- Carries the near half of a guide rail, a gear rack and a cover channel on one beam of a floor track.
- Beam: 200 mm wide on top, corners rounded 12, weldable.
- Datum: centre of the seat, x outward, y along the beam.
- Rail: 36 M12 screws at x = 50, pitch 105, reaching 19 mm into the seat.
- Rack: tooth tips at x = −100. 26 M8 screws at x = −73, pitch 125.66, the first at y = −1,335.75, reaching 15 mm in. Seven 8 mm dowels in the same row, 20 mm in, at y = −1,272.9, −518.9, −267.6, 486.4, 737.7, 1,491.7 and 1,743.0.
- Cover channel: eight M6 screws at x = −12, y = ±277.5, ±722.5, ±1,167.5, ±1,612.5.
- Rail and rack stand on 5 mm resin beds, cast later, which correct up to 3 mm of bow.
- Loads: 40 kN down on the rail, 13 kN along the rack.
- 40 a year.

The beds make the accurate surface, so this piece needs only to be solid, weldable and roughly straight. A length of bright S235 flat does that without milling.

It is 200 mm wide, like the beam. Rack, channel and rail then stand side by side on one bar, with the tooth tips flush with its inner edge. Its length is 36 pitches of 105, or 3,780 mm, so the rail's screw pitch carries on unbroken over the joint with the next seat.

The dowels set the thickness: at 20 mm deep in 30 mm they keep a closed floor. The rack's M8 threads are blind too, 18 deep, while the M12 threads run right through. If two dowels took all 13 kN, they would press on the seat with 6,500 / (8 × 20) = 41 MPa.

All holes are drilled after the bar is welded on, because welding heat would shift a row almost 3.8 m long.

The model, in build123d:

```python
"""Near rack seat."""

import math
from collections import namedtuple
from functools import cache
from build123d import *

PITCH = {3: 0.5, 4: 0.7, 6: 1, 8: 1.25, 10: 1.5, 12: 1.75, 16: 2, 20: 2.5, 24: 3}
CLEARANCE = {3: 3.2, 4: 4.5, 6: 6.6, 8: 9, 10: 11, 12: 13.5, 16: 17.5, 20: 22, 24: 25}
HEAD = {3: 5.5, 4: 7, 6: 10, 8: 13, 10: 16, 12: 18, 16: 24, 20: 30, 24: 36}  # ISO 4762
CLINCH = {4: (5.4, 7.9, 2), 6: (8.7, 11, 4)}  # self-clinching nuts: shank, body, height
CENTRE = [(0, 0)]
CUT = Mode.SUBTRACT
Holes = namedtuple("Holes", "kind on spots size depth through sink face", defaults=(0,))
Gear = namedtuple("Gear", "module teeth z0 z1")


def facing(way, x=0, y=0, z=0, clock=0):
    """A plane through a point that looks along an axis, turned about it by clock."""
    normal = Vector(*(float(way[0] + "1") * (way[1] == c) for c in "xyz"))
    across = Vector(0, normal.X, 0) if way[1] == "x" else Vector(1, 0, 0)
    return Plane((x, y, z), across.rotate(Axis((0, 0, 0), normal), clock), normal)


def grid(xs, ys):
    return [(x, y) for x in xs for y in ys]


def row(pitch, count, middle=0):
    return [middle + pitch * (k - (count - 1) / 2) for k in range(count)]


def tapped(on, spots, size, depth, through=False):
    return Holes("tap", on, spots, size, depth, through, 0)


def clear(on, spots, size, depth, sink=0, face=0):
    return Holes("clear", on, spots, size, depth, True, sink, face)


def clinched(on, spots, size, t):
    return Holes("clinch", on, spots, size, t, True, 0)


def reamed(on, spots, size, depth, through=False):
    return Holes("ream", on, spots, size, depth, through, 0)


DOWEL = 8
TRACK_LENGTH = 7900
BEAM = 200
BEAM_X = 450
BEAM_IN = BEAM_X - BEAM / 2
RAIL_PITCH, RAIL_SCREWS = 105, 72
RUN = RAIL_PITCH * RAIL_SCREWS  # of rails and covers
SEAT = (BEAM, RUN / 2, 30)
SEAT_YS = row(SEAT[1], 2, TRACK_LENGTH / 2)
RAIL_X = 500
TRACK_PINION = Gear(4, 25, 0, 38)
RACK, RACK_TEETH = 39, 560
RACK_LENGTH = RACK_TEETH * math.pi * TRACK_PINION.module
RACK_X, RACK_Y = BEAM_IN + TRACK_PINION.module, 4180
RACK_HOLES = clear(facing("+z", z=30), grid([23], row(RACK_LENGTH / 56, 56)), 8, 30, 9)
LONG_DOWEL_SUNK = 20
RACK_DOWELS = reamed(facing("+z", z=RACK), [(23, middle + y) for middle in row(RACK_LENGTH / 7, 7) for y in row(6 * RACK_LENGTH / 56, 2)], DOWEL, RACK, True)
COVER_T, COVER_PITCH, COVER_STEP = 3, RUN / 4, 445
COVER_SCREWS = row(COVER_STEP, 5)
CHANNEL_X, CHANNEL_HEIGHT, CHANNEL_SCREW_X = 410, 133, 28
CHANNEL_HOLES = {"foot": clear(facing("+z", z=COVER_T), grid([CHANNEL_SCREW_X], row(COVER_STEP, 4)), 6, COVER_T),
                 "access": clear(facing("+z", z=CHANNEL_HEIGHT), grid([CHANNEL_SCREW_X], row(COVER_STEP, 4)), 10, COVER_T),
                 "top": clinched(facing("+z", z=CHANNEL_HEIGHT), grid([CHANNEL_SCREW_X], COVER_SCREWS), 6, COVER_T)}


def seat_holes(rack_at=None):
    top = facing("+z", z=SEAT[2])
    holes = {"rail": tapped(top, grid([RAIL_X - BEAM_X], row(RAIL_PITCH, RAIL_SCREWS // 2)), 12, SEAT[2], True),
             "channel": tapped(top, [(CHANNEL_X + x - BEAM_X, middle + y) for middle in row(COVER_PITCH, 2) for x, y in CHANNEL_HOLES["foot"].spots], 6, 12)}
    if rack_at:
        for_screws, for_dowels = [[(RACK_X + x - BEAM_X, RACK_Y + y - rack_at) for x, y in pattern.spots if abs(RACK_Y + y - rack_at) < SEAT[1] / 2]
                                  for pattern in (RACK_HOLES, RACK_DOWELS)]
        holes |= {"rack": tapped(top, for_screws, 8, 18), "dowels": reamed(top, for_dowels, DOWEL, LONG_DOWEL_SUNK)}
    return holes


def outline(on, corners):
    """A sketch through corners; a corner's third number rounds it."""
    spots = [Vector(*c[:2]) for c in corners]
    runs = []
    for k, corner in enumerate(corners):
        at, radius = spots[k], corner[2] if len(corner) > 2 else 0
        a, b = (spots[k - 1] - at).normalized(), (spots[(k + 1) % len(spots)] - at).normalized()
        half = math.radians(a.get_angle(b)) / 2
        back = radius / math.tan(half)
        runs.append([at + a * back, at + (a + b).normalized() * (radius / math.sin(half) - radius), at + b * back] if radius else [at])
    with BuildSketch(on) as sketch:
        with BuildLine():
            for run, following in zip(runs, runs[1:] + runs[:1]):
                if len(run) == 3:
                    ThreePointArc(*run)
                if (following[0] - run[-1]).length > 1e-6:
                    Line(run[-1], following[0])
        make_face()
    return sketch.sketch


def turned(profile, on=Plane.XY, mode=Mode.ADD):
    """Revolves corners (radius, height) about the plane's normal."""
    revolve(outline(Plane(on.origin, on.x_dir, -on.y_dir), profile), Axis(on.origin, on.z_dir), mode=mode)


def pad(width, height, z0, z1, on=Plane.XY, spots=CENTRE, radius=0, mode=Mode.ADD):
    with BuildSketch(on.offset(z0)) as sketch:
        with Locations(*spots):
            RectangleRounded(width, height, radius) if radius else Rectangle(width, height)
    extrude(sketch.sketch, z1 - z0, dir=on.z_dir, mode=mode)


def drill_size(holes):
    """Diameter and full depth of the drill that starts these holes."""
    if holes.kind == "clear":
        return CLEARANCE[holes.size], holes.depth + 1
    if holes.kind == "clinch":
        return CLINCH[holes.size][0], holes.depth + 1
    if holes.kind == "ream":
        return round(holes.size - 0.2, 1) if holes.size < 13 else math.ceil(2 * holes.size - 1) / 2, holes.depth + (1 if holes.through else 0.55)
    return round(holes.size - PITCH[holes.size], 1), holes.depth + (1 if holes.through else 2 * PITCH[holes.size])


def sink_size(holes):
    return holes.face or HEAD[holes.size] + (2 if holes.size > 8 else 1)


def drilled(*patterns):
    for holes in patterns:
        d, depth = drill_size(holes)
        radius = d / 2 if holes.kind in ("clear", "clinch") else holes.size / 2
        top = [(0, holes.sink + 1), (sink_size(holes) / 2, holes.sink + 1), (sink_size(holes) / 2, 0), (radius, 0)] if holes.sink else [(0, 0.5), (radius, 0.5)]
        if holes.face and not holes.sink:
            top = [(0, 0.5), (holes.face / 2 + 0.5, 0.5), (radius, radius - holes.face / 2)]
        end = [(radius, -depth), (0, -depth)] if holes.through else [(radius, -holes.depth), (d / 2, -holes.depth), (d / 2, -depth), (0, -depth - 0.3 * d)]
        with BuildPart(mode=Mode.PRIVATE) as hole:
            turned(top + end)
        with Locations(*[holes.on.location * Pos(x, y) for x, y in holes.spots]):
            add(hole.part, mode=CUT)


def seat_bar(rack_at=None):
    with BuildPart() as part:
        pad(*SEAT[:2], 0, SEAT[2])
        drilled(*seat_holes(rack_at).values())
    return part.part


@cache
def make_near_rack_seat():
    return seat_bar(SEAT_YS[0])


result = make_near_rack_seat()
```
